Closes the connection box at the rear of a robot's base and carries the sockets where cables and air plug in. 300 a year.

- Box: a cast upright face, 278 × 128 mm, with an opening of 216 × 96 mm and four M6 threads on 250 × 90 mm, all on one centre.
- Motor socket: body 75 × 37 mm, flange 100 × 45 mm, four M4 screws on 90 × 32 mm. They are driven from the front, with no nuts behind.
- Three round connections with M20 threads, for data, tool bus and air. In front they are up to 26 mm across, and their nuts behind are 24 mm across flats.
- All bodies and nuts must pass the opening, because the panel is wired before it is screwed on.
- Plugs are pushed and pulled by hand. Oil mist.

A flat sheet is enough, and all of its openings can be laser cut in one go. I use 4 mm S235, painted black, 276 × 124 mm, just inside the edge of the box's face.

The thickness comes from the motor socket: with no nuts behind, its M4 screws need threads in the sheet, and 4 mm gives them nearly six turns.

Everything sits in one row. The motor socket is 45 mm to one side of the centre, in a 76 × 38 mm cut-out. The round ones follow at 25, 60 and 92 mm on the other side, in 20.5 mm holes. That leaves at least 4 mm between neighbouring nuts, and the outermost nut still clears the opening's edge by 2 mm.

Four 6.6 mm holes take the M6 screws.

The model, in build123d:

```python
"""Socket panel."""

import math
from collections import namedtuple
from build123d import *

def corners(w, h, x=0, y=0):
    return [(x + i * w / 2, y + j * h / 2) for i, j in ((1, 1), (-1, 1), (-1, -1), (1, -1))]


Bolts = namedtuple("Bolts", "spots d grip length")
PITCH = {3: 0.5, 4: 0.7, 5: 0.8, 6: 1, 8: 1.25, 10: 1.5, 12: 1.75, 14: 2, 16: 2, 20: 2.5, 24: 3}
CLEAR = {3: 3.4, 4: 4.5, 5: 5.5, 6: 6.6, 8: 9, 10: 11, 12: 13.5, 14: 15.5, 16: 17.5, 20: 22, 24: 25}
SINK = {3: 6.5, 4: 8, 5: 10, 6: 11, 8: 15, 10: 18, 12: 20, 14: 23, 16: 26}
BOX_W = 280
PANEL_T = 4
PANEL_BOLTS = Bolts(corners(250, 90), 6, PANEL_T, 16)


def up(z, x=0, y=0):
    return Plane((x, y, z), (1, 0, 0), (0, 0, 1))


CUT = Mode.SUBTRACT
features = []  # the machined features of the piece that was built last, for its programs


def note(kind, **sizes):
    features.append(dict(kind=kind, **sizes))


def outline(points):
    """A face through (x, y) corners; a third number rounds that corner."""
    face = Face(Wire.make_polygon([p[:2] for p in points]))
    for x, y, radius in (p for p in points if len(p) > 2):
        face = face.fillet_2d(radius, [face.vertices().sort_by_distance((x, y, 0))[0]])
    return face


def prism(on, face, height, mode=Mode.ADD):
    extrude(on * face, height, dir=on.z_dir, mode=mode)


def pad(on, w, h, height, r=0, x=0, y=0, mode=Mode.ADD):
    prism(on, outline([(*p, r) if r else p for p in corners(w, h, x, y)]), height, mode)


def chamfered(profile):
    """(r, z) corners; a third number chamfers that corner."""
    out = []
    for before, p, after in zip(profile[-1:] + profile[:-1], profile, profile[1:] + profile[:1]):
        out += [tuple(p[i] + (q[i] - p[i]) * p[2] / math.dist(p[:2], q[:2]) for i in (0, 1)) for q in (before, after)] if len(p) > 2 else [p]
    return out


def revolved(profile):
    return Solid.revolve(Plane.XZ * outline(chamfered(profile)), 360, Axis.Z)


def sunk(on, spots, profile):
    tool = revolved(profile)
    add([on.location * Pos(x, y) * tool for x, y in spots], mode=CUT)


def point(d):
    return d / 2 * math.tan(math.radians(20))


def drilled(on, spots, d, depth, blind=False, ream=False, above=0):
    sunk(on, spots, [(0, above), (d / 2, above), (d / 2, -depth), (0, -depth - point(d) * blind)])
    note("ream" if ream else "drill", on=on, spots=spots, d=d, depth=depth, blind=blind, above=above)


def spotted(on, spots, d, above):
    """Flat-bottomed counterbores down to the plane."""
    sunk(on, spots, [(0, above), (d / 2, above), (d / 2, 0), (0, 0)])
    note("spot", on=on, spots=spots, d=d, above=above)


def tapped(on, spots, d, depth, through=False, pitch=None, above=0):
    pitch = pitch or PITCH[d]
    core, deep = d - pitch, depth + 2 * pitch
    end = [(0, -depth)] if through else [(core / 2, -depth), (core / 2, -deep), (0, -deep - point(core))]
    sunk(on, spots, [(0, above), (d / 2, above), (d / 2, -depth)] + end)
    note("tap", on=on, spots=spots, d=d, depth=depth, pitch=pitch, blind=not through, above=above)


def threads(on, bolts, through=0):
    """The tapped holes of a bolted joint; on is the joint's face and looks toward the heads."""
    tapped(on, bolts.spots, bolts.d, through or math.ceil(bolts.length - bolts.grip + 1.5 * PITCH[bolts.d]), bool(through))


def clearance(on, bolts, sink=0):
    """Its clearance holes, counterbored by sink."""
    if sink:
        spotted(on.offset(bolts.grip), bolts.spots, SINK[bolts.d], sink)
    drilled(on.offset(bolts.grip), bolts.spots, CLEAR[bolts.d], bolts.grip)


SOCKETS = {"X30": -45, "X31": 25, "X71": 60, "air": 92}  # motors, resolver data, tool bus and air, across the base's panel


def make_plate(w, h, thickness, bolts):
    with BuildPart() as plate:
        pad(Plane.XY, w, h, thickness, 8)
        clearance(Plane.XY, bolts)
    return plate.part


SOCKET_BOLTS = Bolts(corners(90, 32), 4, 5, 10)

with BuildPart() as panel:
    add(make_plate(BOX_W - 4, 124, PANEL_T, PANEL_BOLTS))
    pad(Plane.XY, 76, 38, PANEL_T, 3, SOCKETS["X30"], mode=CUT)
    threads(up(PANEL_T, SOCKETS["X30"]), SOCKET_BOLTS, PANEL_T)
    drilled(up(PANEL_T), [(x, 0) for x in list(SOCKETS.values())[1:]], 20.5, PANEL_T)

result = panel.part
```
